Inside our balance a motor lowers a known mass of about 1 kg onto the load receiver, to correct the span. Design that mass as one body lying across the instrument.

Positions are along its axis, from the middle, the same on both sides.
- Hooks on the receiver: plates from 24 to 26 mm.
- Lifting arms: plates from 31 to 34 mm. Hooks and arms have square notches, open upward, which will be cut to suit your part.
- Fixed cheeks from 34.5 to 37.5 mm, with upright slots 14.4 mm wide that the part must pass without touching.
- Elsewhere the room is 36 mm across and 169 mm long.

The mass passes from arms to hooks and back at each correction, and has to find its place lengthwise by itself. It must not corrode or wear noticeably. A strong magnet sits 150 mm away. We build 4,000 balances a year.

A magnetic mass would be pulled by the magnet and read wrong, so it is stainless 316, which also keeps its surface. It is turned from bar and polished.

At 34 mm across and 168 mm long, less two grooves, it has 124.6 cm³; at 8.0 g/cm³ that is 1.0 kg.

The grooves run from 22 to 40 mm and clear all the plates. Each holds two necks: 14 mm across for the hook, then 12 mm for the arm and the cheek's slot, where 1.2 mm of air remains on either side.

Because the necks step down outward, each plate has a larger diameter just inboard of it. I make those steps 1 mm cones at 45 degrees, ending 0.1 mm short of the plate. If the bar lies off centre, a cone rides up on the notch and its weight slides it back. That works on hooks and arms alike.

CAD program (build123d, mm):

```python
"""Weight."""

from build123d import *

NOSE_HALF = 24
WEIGHT_D = 34
WEIGHT_L = 168
GROOVE, HOOK_NECK, ARM_NECK, CONE = (22, 40), 14, 12, 1
LIFTER_T = 3
LIFTER_HALF = 34


def outline(points):
    """A sketch through points (x, y); a third number rounds that corner."""
    with BuildSketch() as sketch:
        Polygon(*[p[:2] for p in points], align=None)
        for x, y, radius in (p for p in points if len(p) == 3):
            fillet(sketch.vertices().sort_by_distance((x, y, 0))[0], radius)
    return sketch.sketch


def weight_half():
    """Each groove has a neck for a hook and a thinner one for an arm; a cone beside each centres the weight on whichever carries it."""
    r, hook, arm = WEIGHT_D / 2, NOSE_HALF - 0.1, LIFTER_HALF - LIFTER_T - 0.1
    return [(r, GROOVE[0]), (HOOK_NECK / 2 + CONE, GROOVE[0]), (HOOK_NECK / 2 + CONE, hook - CONE), (HOOK_NECK / 2, hook), (HOOK_NECK / 2, arm - CONE),
            (ARM_NECK / 2, arm), (ARM_NECK / 2, GROOVE[1]), (r, GROOVE[1]), (r, WEIGHT_L / 2 - 1), (r - 1, WEIGHT_L / 2), (0, WEIGHT_L / 2)]


profile = [(r, -z) for r, z in reversed(weight_half())] + weight_half()

with BuildPart() as part:
    with BuildSketch(Plane.XZ):
        add(outline(profile))
    revolve(axis=Axis.Z)

result = part.part
```
